This body carries all other parts of a magnetic carriage that crawls over wet tank walls, and keeps its greased gears dry; 300 are needed yearly. From the carriage's middle on the wall (x forward, y toward the jet), it holds two axles at x ±78, z 36, with 72 × 26 mm wheels at y ±42, 55 mm worm wheels at y 0, 35 × 4 mm lip seals from y ±21 and bearing caps on sides at y ±67 (38 mm spigots; one 40, 0.5 low), and a worm shaft at z 71 in seats at z 82 with their outer faces at x ±105.5. Its thrust of 920 N goes forward through the front seat, and rearward through an M5 end-play screw in the rear wall at y 0, z 71. Covers close it at z 117, handle and jack sit on opposite sides at x ±49.5, z 96, the jet's slide at x 115.5, tether eyes and a socket at the ends, while a 3 mm weld cap passes between the wheels.

Open wheel wells, grease sumps and a closed gear room make a hollow shape. Milled from solid, it would start as 242 × 134 × 115 mm, or 10 kg of aluminium. At 300 a year I sand cast it in A356 with cores, mostly 5 mm walls and 1.2° of draft, and mill the fits.

The wells have a radius of 38 mm, 2 mm more than the wheels. A 7 mm wall parts each well from its sump, enough for the 4 mm seal with a shoulder behind it. The wells' outer walls are about 9 mm thick, to hold the caps' spigots.

Between the wheels the belly is milled flat 4 mm above the wall. The 3 mm weld cap passes with 1 mm to spare, and the sumps keep a 3 mm floor.

The worm's bearing seats stand on milled bosses. A 2.5 mm ledge behind each squares it. The front ledge also takes the 920 N forward, which spares that seat's two M5 screws the shear; but the shaft pushes 12 mm below the ledge, so they hold the seat against tilting, with about 1.2 kN each. Rearward, the 920 N goes through the end-play screw into 7 mm of M5 thread in the rear wall, at about 10 MPa of shear. Along the sides the joint face is 11 mm wide, which leaves room for M4 cover screws.

CAD program (CadQuery, mm):

```python
"""Housing."""

from math import acos, atan, atan2, cos, degrees, hypot, radians, sin, tan

import cadquery as cq

LENGTH, WIDTH, CORNER_R = 227, 134, 2
END, SIDE = LENGTH / 2, WIDTH / 2
JOINT_Z, DECK_Z = 117, 126
WALL, FLANGE_Z = 5, 107
DRAFT, BOSS_DRAFT, PAD_TAPER = 1.2, 2, degrees(atan(1 / 2))
CAST_R, BLEND_R, PAD_R = 3, 2, 5  # between walls, at the foot of a boss, at a pad's corners
GASKET_GAP = 0.4
RIM_Z = JOINT_Z - GASKET_GAP
AXLE_X, AXLE_Z, LOBE_R = 78, 36, 34
END_LEAN = (END - AXLE_X - LOBE_R) / (JOINT_Z - AXLE_Z)  # the ends run out from the lobes, which gives them their draft
ARCH_R, HAUNCH_R, ARCH_Z = 64, 25, 54.5
WELL_R, WELL_IN, WELL_OUT, SUMP_Y = 38, 27, 57, 20  # wheel wells and the grease sump between them
BELLY_Z = 4  # the sumps are milled off to it, so that a weld cap of 3 passes between the wheels
HOOD_IN, HOOD_Y, HOOD_LIP_Z = 22, 62, 37
PAD_X, REAR_X = END + 2, END + 1.5  # machined pads at the front and rear
FRONT_PAD, FRONT_PAD_Z = (102, 47), 90
EYE_PAD_D, SCREW_PAD_D, STRAP_PAD_D = 16, 13, 10
EYE_Z = 51
SOCKET_Y, SOCKET_Z, SOCKET_D, SOCKET_SCREW_R = 31, 98, 16, 13
SOCKET_FLANGE_D = 33
SOCKET_TURN = 150
EARTH_Y = 42
STRAP_Y = 28
STRAP_Z = 71.5
PORT_X, PORT_Z, PORT_D = 80, 97, 22
DUST_SCREW_R = 15.25
HANDLE_X = 49.5
HANDLE_Z = 96
HANDLE_BOSS = 10
HANDLE_BOSS_D = 14
RIM = 11
COVER_SCREW_Y, COVER_SCREW_X, TAIL_SCREW_X = 61.5, (107, 57, 43, -33, -47), -107
COVER_DOWELS = [(x, COVER_SCREW_Y) for x in (30, -20)]
SCREW_BOSS_D, SCREW_BOSS_DRAFT = 7.5, 6
LOOM_CLIP = (-84, 27.5, 90)
CLIP_TAP = 6.5
SHIELD_SCREWS = [(-42, 107), (-8, 107)]  # (y, z)
CAP_SPIGOT = 38
CAP_LEAD = 0.5
CAP_SCREW_Y = 62.5
SEAL_D = 35
SEAL_Y = 21
SEAL_MOUTH_Y, SEAL_SPOT_D, SEAL_LEAD, SEAL_STOP_D = 25.5, 37, 0.5, 30
WORM_WHEEL_Z = 52
ADJUSTER_D, ADJUSTER_THROW = 40, 0.5  # its spigot lies below the axle, so that no setting presses the wheel into its worm
ADJUSTER_LOCK_DIP = 15  # its set screw is reached from the front, under the wheel's hood
WORM_MODULE = 1
WORM_PITCH_D = 18
WORM_Z = AXLE_Z + (WORM_PITCH_D + WORM_MODULE * WORM_WHEEL_Z) / 2
SEAT_X = 96
SEAT_Z = 82
SEAT_T = 9.5
SEAT_SCREW_X, SEAT_SCREW_Y = SEAT_X + SEAT_T / 2, 29
SEAT_DOWEL_Y = 36
SEAT_DOWEL_L = 10
SEAT_LEDGE, SEAT_MARGIN = 2.5, 7  # of the housing's bosses: above a seat's floor, and round its screws
SEAT_FLOOR_W = 15  # the cutter stops short of the loom clip's boss
FOOT_Y, FOOT_Z = 24, 81
FOOT_SCREWS = [(FOOT_Y + y, FOOT_Z + z) for y in (-17, 17) for z in (-8, 8)]
CLEAR = {2.5: 2.9, 3: 3.4, 4: 4.5, 5: 5.5, 6: 6.6, 8: 9}
DOWEL_PRESS = 2.98
MILLED_R = 6.5  # inside corners, for a cutter of 12
BOTH = (-1, 1)
X, Y, Z = cq.Vector(1, 0, 0), cq.Vector(0, 1, 0), cq.Vector(0, 0, 1)


def holes(d, places, way, depth):
    return cq.Compound.makeCompound([cq.Solid.makeCylinder(d / 2, depth, cq.Vector(at), way) for at in places])


def lead_in(d, lead, at, way):
    """The chamfer at the mouth of a bore."""
    return cq.Solid.makeCone(d / 2 + lead, d / 2, lead, cq.Vector(at), way)


def rounded(length, width, r):
    return cq.Sketch().rect(length, width).vertices().fillet(r).reset()


def along(points):
    """A prism over the whole length, from its (y, z) section."""
    return cq.Workplane("YZ", origin=(-LENGTH, 0, 0)).polyline(points).close().extrude(2 * LENGTH)


def seams(part, *features):
    """The edges where features meet: those that none of them had before."""
    old = cq.Compound.makeCompound([edge for feature in features for edge in feature.edges().vals()])
    return part.edges().filter(
        lambda edge: cq.Vertex.makeVertex(*edge.positionAt(0.5).toTuple()).distance(old) > 1e-3
    )


def blend(part, *features):
    """A cast fillet where the last feature meets the body."""
    return seams(part, *features).fillet(BLEND_R)


def on_circle(r, count, start=0):
    return [(r * cos(radians(start + 360 * k / count)), r * sin(radians(start + 360 * k / count))) for k in range(count)]


AXLES = (AXLE_X, -AXLE_X)
CORNERS = [(x, s) for x in AXLES for s in BOTH]
CAP_SEATS = [(ADJUSTER_D, AXLE_Z - ADJUSTER_THROW), *[(CAP_SPIGOT, AXLE_Z)] * 3]  # (diameter, z) at each corner
LOCK_DIP = radians(ADJUSTER_LOCK_DIP)
CAP_LOCKS = [((x, s * CAP_SCREW_Y, AXLE_Z), -Z if k else X * cos(LOCK_DIP) - Z * sin(LOCK_DIP)) for k, (x, s) in enumerate(CORNERS)]
SEAT_SCREWS = [(i * SEAT_SCREW_X, j * SEAT_SCREW_Y) for i in BOTH for j in BOTH]
SEAT_DOWELS = [(s * SEAT_SCREW_X, s * SEAT_DOWEL_Y) for s in BOTH]
DUST_SCREWS = [(s * PORT_X + x, PORT_Z + z) for s in BOTH for x, z in on_circle(DUST_SCREW_R, 3, 90)]
SOCKET_SCREWS = [(SOCKET_Y + y, SOCKET_Z + z) for y, z in on_circle(SOCKET_SCREW_R, 3, SOCKET_TURN)]
COVER_SCREWS = [(x, s * COVER_SCREW_Y) for x in COVER_SCREW_X for s in BOTH]
TAIL_SCREWS = [(TAIL_SCREW_X, s * COVER_SCREW_Y) for s in BOTH]
REAR_PADS = [((SOCKET_Y, SOCKET_Z), SOCKET_FLANGE_D), ((0, WORM_Z), SCREW_PAD_D), ((STRAP_Y, STRAP_Z), STRAP_PAD_D), ((0, EYE_Z), EYE_PAD_D)]


def side_form(wall, top):
    """The housing from the side, less a wall: two lobes with the arch between them, and ends that lean out by their draft."""
    foot = AXLE_X + LOBE_R - wall
    # The haunch's circle touches the arch from inside and the lobe from outside
    arch_z = ARCH_Z - ARCH_R
    reach, rise = hypot(AXLE_X, AXLE_Z - arch_z), atan2(AXLE_Z - arch_z, AXLE_X)
    to_arch, to_lobe = ARCH_R - HAUNCH_R, LOBE_R + HAUNCH_R
    start = rise + acos((to_arch**2 + reach**2 - to_lobe**2) / (2 * to_arch * reach))
    haunch_x, haunch_z = to_arch * cos(start), arch_z + to_arch * sin(start)
    end = atan2(AXLE_Z - haunch_z, AXLE_X - haunch_x)
    haunch = [
        (haunch_x + (HAUNCH_R + wall) * cos(a), haunch_z + (HAUNCH_R + wall) * sin(a))
        for a in (end, (start + end) / 2, start)
    ]
    half = [(foot + END_LEAN * (top - AXLE_Z), top), (foot, AXLE_Z), (AXLE_X, AXLE_Z - LOBE_R + wall), *haunch]
    other = [(-x, z) for x, z in half]
    return (
        cq.Workplane("XZ", origin=(0, SIDE, 0))
        .moveTo(*half[0])
        .lineTo(*half[1])
        .threePointArc(half[2], half[3])
        .threePointArc(half[4], half[5])
        .threePointArc((0, ARCH_Z + wall), other[5])
        .threePointArc(other[4], other[3])
        .threePointArc(other[2], other[1])
        .lineTo(*other[0])
        .close()
        .extrude(WIDTH)
    )


def well_lean(z):
    """How far the side of a wheel well has drawn back at a height."""
    return (AXLE_Z + WELL_R - z) * tan(radians(DRAFT))


def room_section(top):
    """The gear room from the end; the walls thicken into the flanges of the joint face."""
    half = [(SIDE - WALL, 0), (SIDE - WALL, FLANGE_Z - RIM + WALL), (SIDE - RIM, FLANGE_Z), (SIDE - RIM, top)]
    return (
        along([*half, *[(-y, z) for y, z in reversed(half)]])
        .edges("|X")
        .filter(lambda edge: 1 < edge.Center().z < JOINT_Z)
        .fillet(2 * CAST_R)
    )


def gear_room(top):
    """The cored inside of the housing: the room over the wheel wells and the grease sump between them."""
    core = side_form(WALL, top + 10)
    sump = (
        core.intersect(along([(s * (SUMP_Y - well_lean(z)), z) for s, z in ((-1, 0), (1, 0), (1, 2 * top), (-1, 2 * top))]))
        .edges()
        .filter(lambda edge: abs(edge.Center().y) > 1 and edge.Center().z < top)
        .fillet(CAST_R)
    )
    over_wells = (
        cq.Workplane("XZ", origin=(0, SIDE, 0))
        .pushPoints([(x, AXLE_Z) for x in AXLES])
        .circle(WELL_R + WALL)
        .extrude(WIDTH)
    )
    room = (
        core.cut(over_wells)
        .edges("|Y")
        .filter(lambda edge: 0 <= edge.Center().z <= top)
        .fillet(CAST_R + 1)
    )
    room = (
        room.intersect(room_section(2 * top))
        .edges()
        .filter(lambda edge: abs(edge.Center().y) > 1 and edge.Center().z < top and edge.Length() < END)
        .fillet(CAST_R)
    )
    # Bosses for the two bearing seats, the rear one with room for the earth screw
    for side, near, far in ((1, SEAT_SCREW_Y, SEAT_DOWEL_Y), (-1, SEAT_DOWEL_Y, EARTH_Y)):
        boss = (
            cq.Workplane("YX", origin=(side * END, (far - near) / 2, SEAT_Z + SEAT_LEDGE))
            .placeSketch(rounded(near + far + 2 * SEAT_MARGIN, 2 * (END - SEAT_SCREW_X + SEAT_MARGIN), PAD_R))
            .extrude(SEAT_Z - AXLE_Z, taper=-BOSS_DRAFT)
        )
        room = blend(room.cut(boss), room, boss)
    # Bosses for handle and shield
    bosses = (
        cq.Workplane(cq.Plane((0, SIDE - HANDLE_BOSS, HANDLE_Z), (0, 0, -1), (0, 1, 0)))
        .pushPoints([(0, s * HANDLE_X) for s in BOTH])
        .circle(HANDLE_BOSS_D / 2)
        .extrude(HANDLE_BOSS - WALL + 1, taper=-38)
        .mirror("XZ", union=True)
    )
    room = blend(room.cut(bosses), room, bosses)
    # Boss for the socket loom's clip
    boss = (
        cq.Workplane("YX", origin=LOOM_CLIP)
        .circle(SCREW_BOSS_D / 2)
        .extrude(LOOM_CLIP[2] - AXLE_Z - WELL_R, taper=-SCREW_BOSS_DRAFT)
    )
    room = blend(room.cut(boss), room, boss)
    return room.union(sump)


def wheel_wells():
    corners = ((WELL_IN, -1, -WALL), (WELL_OUT, 1, -WALL), (WELL_OUT, 1, JOINT_Z), (WELL_IN, -1, JOINT_Z))
    return (
        cq.Workplane("XZ")
        .pushPoints([(x, AXLE_Z) for x in AXLES])
        .circle(WELL_R)
        .extrude(-SIDE)
        .intersect(along([(y + s * well_lean(z), z) for y, s, z in corners]))
        .edges("not |Y")
        .fillet(CAST_R)
        .mirror("XZ", union=True)
    )


def wheel_hoods():
    """Where the wheel wells bulge through the ends."""
    return (
        cq.Workplane(cq.Plane((0, HOOD_IN, AXLE_Z), (0, 0, 1), (0, 1, 0)))
        .pushPoints([(0, x) for x in AXLES])
        .circle(WELL_R + WALL)
        .extrude(HOOD_Y - HOOD_IN)
        .edges("%CIRCLE")
        .fillet(WALL)
        .mirror("XZ", union=True)
        .cut(cq.Workplane("XY").box(2 * LENGTH, 2 * WIDTH, 2 * HOOD_LIP_Z))
        .cut(cq.Workplane("XY").box(LENGTH - 2 * WALL, WIDTH, 2 * JOINT_Z))
    )


def housing_skin():
    """The housing's outer form."""
    hoods = wheel_hoods()
    body = (
        side_form(0, DECK_Z)
        .edges("%LINE")
        .filter(lambda edge: abs(edge.tangentAt(0).z) > 0.99)
        .fillet(CORNER_R)
    )
    body = (
        seams(body.union(hoods), body, hoods)
        .filter(lambda edge: HOOD_LIP_Z + 1 < edge.Center().z < JOINT_Z)
        .fillet(BLEND_R)
    )
    # Pads for shield, cross-feed seat, eyes, socket, end-play screw and strap
    eye_pad = cq.Workplane("ZY", origin=(PAD_X, 0, EYE_Z)).circle(EYE_PAD_D / 2).extrude(WALL, taper=-PAD_TAPER)
    pads = (
        cq.Workplane("ZY", origin=(PAD_X, 0, FRONT_PAD_Z))
        .placeSketch(rounded(FRONT_PAD[1], FRONT_PAD[0], PAD_R))
        .extrude(WALL, taper=-PAD_TAPER)
        .union(eye_pad)
    )
    body = blend(body.union(pads), body, pads)
    pads = cq.Workplane("YZ", origin=(-REAR_X, 0, 0))
    for at, d in REAR_PADS:
        pads = pads.moveTo(*at).circle(d / 2)
    pads = pads.extrude(WALL, taper=-PAD_TAPER)
    body = blend(body.union(pads), body, pads)
    above = cq.Workplane("XY", origin=(0, 0, RIM_Z)).box(2 * LENGTH, 2 * WIDTH, JOINT_Z, centered=(True, True, False))
    return body.cut(wheel_wells()).cut(above)


def seat_pockets():
    """The milled floors of the bearing seats; their ledges square the seats, and the front one takes the worms' forward thrust."""
    return (
        cq.Workplane("XY", origin=(0, 0, SEAT_Z))
        .pushPoints([(s * (SEAT_X + SEAT_T - SEAT_FLOOR_W / 2), 0) for s in BOTH])
        .rect(SEAT_FLOOR_W, 2 * (EARTH_Y + SEAT_MARGIN + BLEND_R))
        .extrude(SEAT_LEDGE)
        .edges("|Z")
        .fillet(MILLED_R)
    )


part = (
    housing_skin()
    .cut(gear_room(DECK_Z))
    .cut(cq.Workplane("XY").box(LENGTH, 2 * WELL_IN, 2 * BELLY_Z))
)
# Seats of the tracking adjuster and the caps, with their set screws
for (x, s), (d, z) in zip(CORNERS, CAP_SEATS):
    mouth = (x, s * SIDE, z)
    part = part.cut(holes(d, [mouth], Y * -s, SIDE - WELL_OUT)).cut(lead_in(d, CAP_LEAD, mouth, Y * -s))
for at, way in CAP_LOCKS:
    part = part.cut(holes(4, [at], way, WELL_R))
# Each lip seal's seat has a spot face, a lead-in and a shoulder
part = part.cut(holes(SEAL_STOP_D, [(x, -WELL_IN, AXLE_Z) for x in AXLES], Y, 2 * WELL_IN))
for x, s in CORNERS:
    mouth = (x, s * SEAL_MOUTH_Y, AXLE_Z)
    part = (
        part.cut(holes(SEAL_SPOT_D, [mouth], Y * s, WALL))
        .cut(holes(SEAL_D, [mouth], Y * -s, SEAL_MOUTH_Y - SEAL_Y))
        .cut(lead_in(SEAL_D, SEAL_LEAD, mouth, Y * -s))
    )
# From the joint face: covers, dowels, bearing seats, earth screw and the socket loom's clip
part = (
    part.cut(holes(4, [(*at, RIM_Z) for at in COVER_SCREWS + TAIL_SCREWS], -Z, 11))
    .cut(holes(DOWEL_PRESS, [(*at, RIM_Z) for at in COVER_DOWELS], -Z, 8))
    .cut(seat_pockets())
    .cut(holes(5, [(*at, SEAT_Z) for at in SEAT_SCREWS], -Z, 10.5))
    .cut(holes(DOWEL_PRESS, [(*at, SEAT_Z) for at in SEAT_DOWELS], -Z, SEAT_DOWEL_L / 2 + 1))
    .cut(holes(4, [(-SEAT_SCREW_X, EARTH_Y, SEAT_Z)], -Z, 9.5))
    .cut(holes(3, [LOOM_CLIP], -Z, CLIP_TAP))
)
# Sides: dust ports, handle and shield spacers
part = (
    part.cut(holes(PORT_D, [(s * PORT_X, -SIDE, PORT_Z) for s in BOTH], Y, RIM))
    .cut(holes(2.5, [(x, -SIDE, z) for x, z in DUST_SCREWS], Y, 7))
    .cut(holes(CLEAR[6], [(s * HANDLE_X, -SIDE, HANDLE_Z) for s in BOTH], Y, HANDLE_BOSS))
    .cut(holes(6, [(s * HANDLE_X, SIDE, HANDLE_Z) for s in BOTH], -Y, HANDLE_BOSS))
)
# Ends: eyes, cross-feed seat, shield, socket, end-play screw and the socket cap's strap
part = (
    part.cut(holes(6, [(PAD_X, 0, EYE_Z)], -X, 12))
    .cut(holes(5, [(PAD_X, *at) for at in FOOT_SCREWS + SHIELD_SCREWS], -X, 13))
    .cut(holes(6, [(-REAR_X, 0, EYE_Z)], X, 12))
    .cut(holes(SOCKET_D, [(-REAR_X, SOCKET_Y, SOCKET_Z)], X, 8))
    .cut(holes(3, [(-REAR_X, *at) for at in SOCKET_SCREWS], X, 8))
    .cut(holes(5, [(-REAR_X, 0, WORM_Z)], X, 8))
    .cut(holes(4, [(-REAR_X, STRAP_Y, STRAP_Z)], X, 8))
)

result = part
```
